At up to 45,000 rpm, this small gear takes the torque of a drone's motor, at most 1.2 mN·m, to an acetal gear of 65 teeth. That gear has module 0.3, a 20° pressure angle, a profile shift of −0.3 and a face 1.6 mm wide, and its axis is 11.55 mm away. Taking the motor's face as zero, the knurled 1 mm shaft projects 3.8 mm and the large gear's teeth lie between 0.9 and 2.5 mm. The drive runs dry, open to air but covered against hair, and 800,000 pieces are needed a year.

The centre distance fixes the tooth count: 2 × 11.55 / 0.3 − 65 = 12. Twelve standard teeth would be undercut at the root, so I use a profile shift of +0.3, which matches the large gear's −0.3 and keeps the centres unchanged.

The load is light. At the 1.8 mm pitch radius, 1.2 mN·m gives a tooth force of 0.67 N. Moulded PA6 is enough, and it runs quietly against acetal.

The face is 2.4 mm wide, from 0.3 to 2.7 mm below the motor, so it covers the mating teeth by 0.2 mm on one side and 0.6 mm on the other. The bore is 0.96 mm for a press fit on the knurl, with a lead-in on the motor side. About 1 mm of plastic remains between bore and tooth root.

CAD program (OpenSCAD, mm):

```openscad
// Pinion. z = 0 is its end away from the motor, 2.7 below the motor's face; z points toward the motor.

$fn = 96;

tooth_module = 0.3;
pinion_teeth = 12;
shift = 0.3;
backlash = 0.1;
motor_shaft_d = 1;
pinion_face = 2.4;
tight = 0.04;
lead_in = 0.3;
lead_in_angle = 30;
flank_steps = 12;
eps = 0.01;

function polar(r, degrees) = [r * cos(degrees), r * sin(degrees)];

// Centre of the circle through three points.
function arc_centre(a, b, c) =
    let (
        u = b - a,
        v = c - a,
        d = 2 * (u[0] * v[1] - u[1] * v[0])
    )
    a + [v[1] * (u * u) - u[1] * (v * v), u[0] * (v * v) - v[0] * (u * u)] / d;

// Points along the arc from a through b to c, less than half a turn.
function three_point_arc(a, b, c, steps) =
    let (
        m = arc_centre(a, b, c),
        from = atan2(a[1] - m[1], a[0] - m[0]),
        to = atan2(c[1] - m[1], c[0] - m[0]),
        sweep = (to - from + 540) % 360 - 180
    )
    [for (i = [0:steps]) m + polar(norm(a - m), from + sweep * i / steps)];

// Involute teeth of 20 degrees, one of them on +x.
module teeth(count, profile_shift) {
    pitch = tooth_module * count / 2;
    base = pitch * cos(20);
    root = pitch - (1.25 - profile_shift) * tooth_module;
    tip = pitch + (1 + profile_shift) * tooth_module;
    thick = tooth_module * (PI / 2 + 2 * profile_shift * tan(20)) - backlash / 2;
    start = max(root, base);

    function involute(r) = sqrt(pow(r / base, 2) - 1) * 180 / PI - acos(base / r);
    function half(r) = thick / 2 / pitch * 180 / PI + involute(pitch) - involute(max(r, base));
    function flank(at, side, radii) =
        three_point_arc(
            polar(radii[0], at + side * half(radii[0])),
            polar(radii[1], at + side * half(radii[1])),
            polar(radii[2], at + side * half(radii[2])),
            flank_steps
        );
    function foot(at, side) = root < start ? [polar(root, at + side * half(root))] : [];

    middle = (start + tip) / 2;
    polygon([
        for (k = [0:count - 1])
            let (at = 360 * k / count)
            each concat(
                foot(at, -1),
                flank(at, -1, [start, middle, tip]),
                flank(at, 1, [tip, middle, start]),
                foot(at, 1)
            )
    ]);
}

difference() {
    linear_extrude(pinion_face)
        teeth(pinion_teeth, shift);

    translate([0, 0, -eps])
        cylinder(d = motor_shaft_d - tight, h = pinion_face + 2 * eps);

    translate([0, 0, pinion_face - lead_in])
        cylinder(
            r1 = (motor_shaft_d + 0.2) / 2 - lead_in * tan(lead_in_angle),
            r2 = (motor_shaft_d + 0.2) / 2 + eps * tan(lead_in_angle),
            h = lead_in + eps
        );
}
```
